- Job: floor beam under one side of a home barbell rack. It carries an upright, a guide rod and a storage peg.
- Datum: the upright's axis; the beam runs front to rear, its axis 55 mm above the floor.
- Upright: stands on a saddle curved for a 76 mm tube. Two vertical M10 bolts at ±61 mm, each in a 14 mm steel spacer tube welded into both walls.
- Guide rod, 25 mm: enters from above 170 mm in front; an M10 bolt holds it from below.
- Peg, 25 mm and painted: the same, 322 mm behind.
- Rubber shoes cover the last 40 mm of each end; their firm soles reach 30 mm further.
- Load: 750 N down through the upright. The loaded rack's centre of mass is 1,530 mm up and 78 mm forward; it should stand on a 10° slope.
- Indoors, 4,000 a year.

The saddle and shoes fix a 76 mm round tube, so I choose its length and wall. For 10° the front support must reach 78 + 1,530 × tan 10° = 348 mm. A tube end at 325 mm plus 30 mm of sole gives 355 mm. At the rear, 400 mm leaves 25 mm between the peg's hole and the shoe.

When the rack is about to tip, the front sole's edge carries all 750 N and bends the tube by 750 N × (355 − 61) mm = 220 N·m at the front saddle bolt. With the bolt holes taken out, that is about 43 MPa in a 1.6 mm wall, so plain S235 is enough and the beam stays light.

It is stock tube, sawn and drilled square to the wall, then powder coated after the spacer tubes are welded in. Their holes are 14.4 mm. The rod gets 25.5 mm in the top wall and the painted peg 26 mm; below each is an 11 mm hole for its bolt.

The part in FreeCAD (millimetres):

```python
"""Foot."""

import FreeCAD as App
import Part
from FreeCAD import Vector

TUBE_D = 76
FOOT_T = 1.6
FOOT_FRONT = -325
FOOT_REAR = 400
BOLT_PITCH = 122
BOLT_HOLE = 11
CRUSH_HOLE = 14.4
ROD_HOLE = 25.5
PAINTED_HOLE = 26
ROD_Y = -170
PEG_Y = 322
PAIR = (-BOLT_PITCH / 2, BOLT_PITCH / 2)


def tube(d, wall, start, end):
    base = Vector(0, start, 0)
    axis = Vector(0, 1, 0)
    outer = Part.makeCylinder(d / 2, end - start, base, axis)
    inner = Part.makeCylinder(d / 2 - wall, end - start, base, axis)
    return outer.cut(inner)


def socket_holes(*sockets):
    """Each is a point on the axis, a way out and a diameter: a tube comes in there, and is bolted to the far wall."""
    return [*sockets, *[(y, -way, BOLT_HOLE) for y, way, _ in sockets]]


def crush_holes(centres):
    return [
        Part.makeCylinder(CRUSH_HOLE / 2, 2 * TUBE_D, Vector(0, y, -TUBE_D))
        for y in centres
    ]


foot = tube(TUBE_D, FOOT_T, FOOT_FRONT, FOOT_REAR).cut(crush_holes(PAIR))
for y, way, d in socket_holes((ROD_Y, 1, ROD_HOLE), (PEG_Y, 1, PAINTED_HOLE)):
    foot = foot.cut(Part.makeCylinder(d / 2, TUBE_D, Vector(0, y, 0), Vector(0, 0, way)))

result = foot
Part.show(result)
```
